- Catches bad packs that are swept sideways off a conveyor; one on each side, 80 a year.
- Datum: the conveyor's outer wall at belt height, midway along the tray.
- Packs: 94 mm across, with foil lids 110 mm across, 40 mm tall, 0.3 kg, thrown at up to 0.8 m/s. Their centres land about 23 mm downstream of the middle.
- Room: 146 mm to each side along the belt, and 380 mm out.
- It sits on two upright ribs, 2 mm thick, whose outer faces are 107 mm either side of the middle. They run 290 mm out. A plate 210 mm wide joins them at the wall.
- The ribs' top edges are 52 mm below the belt on one side of the conveyor and 66 mm on the other.
- People lean on it with 200 N. It is hosed down.

Packs must drop in without catching, so the walls have to end below the belt. At 45 mm high, their tops lie 7 mm under it on one side and 21 mm on the other.

The tray is laser-cut from 1.5 mm stainless 304 and all four walls are folded up. It measures 290 × 220 mm, which takes six packs in two rows of three if their foil lids bend a little. The bends leave 214 mm of flat floor across, so the ribs meet flat metal right up to where the bends begin, and can be welded there.

A leaning hand, taken as a patch 80 mm across, stresses the floor between the ribs to about 100 MPa.

The corners have relief cuts at the floor. Above them the walls meet corner to corner and are welded, which stiffens the tray's rim. An 8 mm hole near the outer end drains it.

CAD program (FreeCAD, mm):

```python
"""Tray. The origin is the middle of the floor's underside, 145 mm out from the conveyor's wall and 52 or 66 mm below the belt; x runs outward and z up."""

import FreeCAD as App
import Part
from FreeCAD import Vector

BEND_R = {0.5: 1, 1.5: 1.5, 2: 2, 3: 4, 4: 5}  # inside radius by thickness
TRAY_L = 290
TRAY_W = 220
TRAY_H = 45
TRAY_T = 1.5
Z = Vector(0, 0, 1)


def pair(middle, pitch):
    return middle - pitch / 2, middle + pitch / 2


def slab(xs, ys, zs):
    corner = Vector(min(xs), min(ys), min(zs))
    return Part.makeBox(abs(xs[1] - xs[0]), abs(ys[1] - ys[0]), abs(zs[1] - zs[0]), corner)


def rounded(width, length, bottom, radius):
    """Block up to the tray's rim, its lower edges along y rounded."""
    block = slab(pair(0, width), pair(0, length), (bottom, TRAY_H))
    edges = [
        e for e in block.Edges
        if abs(e.CenterOfMass.z - bottom) < 1e-6 and abs(e.CenterOfMass.y) < 1e-6
    ]
    return block.makeFillet(radius, edges)


def folded(width, length, t):
    """Bent sheet with a floor and two walls, running along y."""
    outside = rounded(width, length, 0, BEND_R[t] + t)
    inside = rounded(width - 2 * t, length, t, BEND_R[t])
    return outside.cut(inside)


bend = TRAY_T + BEND_R[TRAY_T]
a, b, relief = TRAY_L / 2, TRAY_W / 2, bend + 1

tray = folded(TRAY_L, 2 * (b - relief), TRAY_T)
parts = [folded(TRAY_W, 2 * (a - relief), TRAY_T).rotated(Vector(0, 0, 0), Z, 90)]
for s in (-1, 1):  # the walls meet corner to corner and are welded there
    parts.append(slab((s * a, s * (a - TRAY_T)), pair(0, TRAY_W - 2 * TRAY_T - 0.4), (relief, TRAY_H)))
    parts.append(slab(pair(0, TRAY_L - 2 * TRAY_T - 0.4), (s * b, s * (b - TRAY_T)), (relief, TRAY_H)))
tray = tray.multiFuse(parts).removeSplitter()
tray = tray.cut(Part.makeCylinder(8 / 2, TRAY_T, Vector(a - 20, 0, 0), Z))  # drain

result = tray
Part.show(result)
```
